The rubber seat of a 4 inch butterfly valve seals the disc, the stems and both pipe flanges at 13.8 bar, in oils and solvents up to 120 °C. It is moulded onto a hard ring 44 mm wide, with a bore of 111 mm opening to 112 and an outside of 133 mm that drops to 128 beyond 16 mm from the middle plane; bonded rubber loses 6% of its thickness. It must grip a 134 mm body bore and seal flanges 52 mm apart, a disc with a spherical 103 mm rim, 25 mm hubs ending 49.5 mm from the centre that turn 90° against it, and stems of 18 mm above and 16 mm below; yearly need, 3,000.

FKM stands the oil, the heat and hydrocarbon solvents, but not ketones or esters: acetone or ethyl acetate swells it badly and ruins the seal. For those solvents the seat as drawn misses the need, and a valve with a PTFE-lined seat must be fitted instead. The rubber is compression moulded straight onto the ring, which then holds its diameter and width.

The 101 mm bore gives the disc 1 mm of squeeze a side. After shrinking, 0.7 mm is left on 4.7 mm of rubber, about 15%. The sealing crown is 12 mm wide, and from there the bore opens slightly toward the faces, so the disc's edge runs in gradually.

Two flats, 48.5 mm from the centre and about 28 × 27 mm, take the hub ends. They are pressed in by about 0.6 mm after shrinking, at every angle of the disc. The stem holes are 17 and 15 mm, 1 mm under the stems, for a second seal behind the flats.

At each end a band of 135 mm is squeezed about 0.3 mm a side in the body after shrinking, with a slope on its inner edge. The whole is 54 mm wide, so after shrinking each face stands about 0.7 mm proud as the flange gasket.

The part in FreeCAD (millimetres):

```python
"""Seat. The origin is at the disc's centre, z runs along the pipe and +y points up the stem."""

import FreeCAD as App
import Part
from FreeCAD import Vector

SEAT_D, SEAT_W, SEAT_BORE, SEAT_MOUTH, SEAT_R = 135, 54, 101, 103, 6
CROWN_W, FLAT_Y, FLAT_L, FLAT_W, FLAT_RAMP, STEM_GRIP = 12, 48.5, 36, 27, 7, 1
BACK_BORE = 111
BACK_MOUTH = 112
BACK_D = 133
BACK_W = 44
BAND_D, BAND_Z, BAND_LEAD = 128, 16, 2
DRIVE_D = 18
TIP_D = 16

holes = True


def top_edges(shape, d):
    return [
        e for e in shape.Edges
        if isinstance(e.Curve, Part.Circle)
        and abs(e.Curve.Center.z - SEAT_W / 2) < 1e-4
        and abs(e.Curve.Radius - d / 2) < 1e-4
    ]


profile = [
    (SEAT_BORE / 2, 0), (BACK_BORE / 2, 0), (BACK_MOUTH / 2, BACK_W / 2), (BAND_D / 2, BACK_W / 2), (BAND_D / 2, BAND_Z),
    (BACK_D / 2, BAND_Z), (SEAT_D / 2, BAND_Z + BAND_LEAD), (SEAT_D / 2, SEAT_W / 2),
    (SEAT_MOUTH / 2, SEAT_W / 2), (SEAT_BORE / 2, CROWN_W / 2),
]
points = [Vector(x, 0, z) for x, z in profile]
half = Part.Face(Part.makePolygon(points + points[:1])).revolve(Vector(0, 0, 0), Vector(0, 0, 1), 360)
half = half.makeFillet(SEAT_R, top_edges(half, SEAT_MOUTH))
half = half.makeFillet(1, top_edges(half, SEAT_D))
seat = half.fuse(half.mirror(Vector(0, 0, 0), Vector(0, 0, 1))).removeSplitter()

# flats that the hubs seal on
ramp = (SEAT_MOUTH / 2, FLAT_W / 2 + FLAT_RAMP)
profile = [(FLAT_Y, FLAT_W / 2), (FLAT_Y, -FLAT_W / 2), (ramp[0], -ramp[1]), ramp]
points = [Vector(-FLAT_L / 2, y, z) for y, z in profile]
flats = Part.Face(Part.makePolygon(points + points[:1])).extrude(Vector(FLAT_L, 0, 0))
seat = seat.fuse(flats).fuse(flats.mirror(Vector(0, 0, 0), Vector(0, 1, 0)))

if holes:
    for side, d in ((1, DRIVE_D), (-1, TIP_D)):
        seat = seat.cut(Part.makeCylinder((d - STEM_GRIP) / 2, SEAT_D, Vector(0, 0, 0), Vector(0, side, 0)))

result = seat
Part.show(result)
```
